A wafer cassette slides through this front ring into a welded cage that spins at 2,600 rpm in a 246 mm bowl, wet with deionised water. From the rotor's axis, in mm to the right and up, the ring joins four 14 mm support rods at (±68, 48) and (±40.5, −83.5), steadies two 8 mm retaining rods at (±31, 60.4), each in a 12 mm PTFE sleeve that ends behind the ring and stands 1.6 from the wafers, and bears on its back four 10 mm guide rods that bend outward from (±73.5, ±20) to a radius of 103. The cassette is 152 mm wide up to 39.5 above the axis and 86 mm wide at its foot, 76.5 below; it may touch only the rods, and its 125 mm wafers, centred 2.5 below the axis, may touch no metal. Each lower support rod pulls outward with about 740 N by its own mass and each retaining rod with 200 N, the loaded rotor must balance, and 300 rings are wanted yearly.

The ring is flat, so I laser-cut it from 8 mm 316L plate. The cage is electropolished after welding, whose heat would spoil an earlier polish. At 216 across it runs 15 clear of the bowl. The 182 bore passes the cassette's corners.

The support rods lie in open notches, in two lobes above and a sill below. The metal stands 3 back from each rod's inner side, so the cassette slides on rods and never on the ring. The notches are 14.2 wide, for welding the rods at full section.

A tongue at the top reaches in to the retaining rods but stays 5 from the wafers. Its 8.2 eyes break through toward the wafers by a mouth of 6.2, too narrow for an 8 mm rod, and the rods pull the other way.

Tongue, lobes and retaining rods weigh on the upper side, so two 16 mm holes there help to balance the loaded rotor. I expect under 100 MPa in the welded cage, to be tested.

The model, in build123d:

```python
"""Rotor ring. The opening passes the cassette; the support rods are welded into notches of its sill and two lobes, and the retaining rods pass through eyes in its tongue."""

import math
from build123d import *

WELD_PLAY = 0.2
ROTOR_D = 216
RING_T = 8
RING_BORE = 182
WAFER_D = 125
WAFER_DROP = 2.5
SUPPORT_D, SUPPORTS = 14, [(-68, 48), (68, 48), (-40.5, -83.5), (40.5, -83.5)]
LEAD_IN = 3
TONGUE_GAP = 5
RETAINER_D, SLEEVE_D, RETAINER_X, RETAINER_GAP = 8, 12, 31, 1.6
RETAINER_Y = math.sqrt((WAFER_D / 2 + RETAINER_GAP + SLEEVE_D / 2) ** 2 - RETAINER_X**2) - WAFER_DROP
RETAINERS = [(-RETAINER_X, RETAINER_Y), (RETAINER_X, RETAINER_Y)]
ARCH_W, ARCH_TOP, RING_SILL = 26, 88, SUPPORTS[2][1] + SUPPORT_D / 2 - LEAD_IN
RING_BALANCE = [(-28, 88), (28, 88)]  # these holes, the sill and holes in the disc at the cage's rear end balance the loaded rotor in two planes
BALANCE_D = 16
Z = Vector(0, 0, 1)
ON_BASE = (Align.CENTER, Align.CENTER, Align.MIN)
CUT = Mode.SUBTRACT


def boss(points, along, diameter, length, mode=Mode.ADD):
    with Locations(*[Plane(Vector(p), z_dir=along) for p in points]):
        Cylinder(diameter / 2, length, align=ON_BASE, mode=mode)


def drill(points, along, diameter, depth):
    boss(points, along, diameter, depth, CUT)


with BuildPart() as p:
    with BuildSketch() as opening:
        Circle(RING_BORE / 2)
        for x, y in SUPPORTS[:2]:
            with Locations((x + math.copysign(8, x), y - SUPPORT_D / 2 + LEAD_IN)):
                RectangleRounded(38, 36, 2.5, align=(Align.CENTER, Align.MIN), mode=CUT)
        with Locations((0, RETAINER_Y + 20)):
            RectangleRounded(2 * RETAINER_X + 20, 52, 2.5, mode=CUT)
        with Locations((0, RING_SILL)):
            Rectangle(RING_BORE, RING_BORE, align=(Align.CENTER, Align.MAX), mode=CUT)
        with Locations((0, -WAFER_DROP)):
            Circle(WAFER_D / 2 + TONGUE_GAP)
        SlotOverall(2 * ARCH_TOP, ARCH_W, rotation=90)
        fillet([v for v in opening.vertices() if abs(math.hypot(v.X, v.Y) - RING_BORE / 2) < 0.01], 2.1)
        with Locations(*[(x, y - math.copysign(SUPPORT_D / 2, y)) for x, y in SUPPORTS]):
            SlotCenterToCenter(SUPPORT_D, SUPPORT_D + WELD_PLAY, rotation=90)
        with Locations(*RETAINERS):
            Circle((RETAINER_D + WELD_PLAY) / 2)
    with BuildSketch(mode=Mode.PRIVATE) as ring:
        Circle(ROTOR_D / 2)
        add(opening.sketch, mode=CUT)
    extrude(ring.sketch, amount=-RING_T)
    drill(RING_BALANCE, -Z, BALANCE_D, RING_T)

result = p.part
```
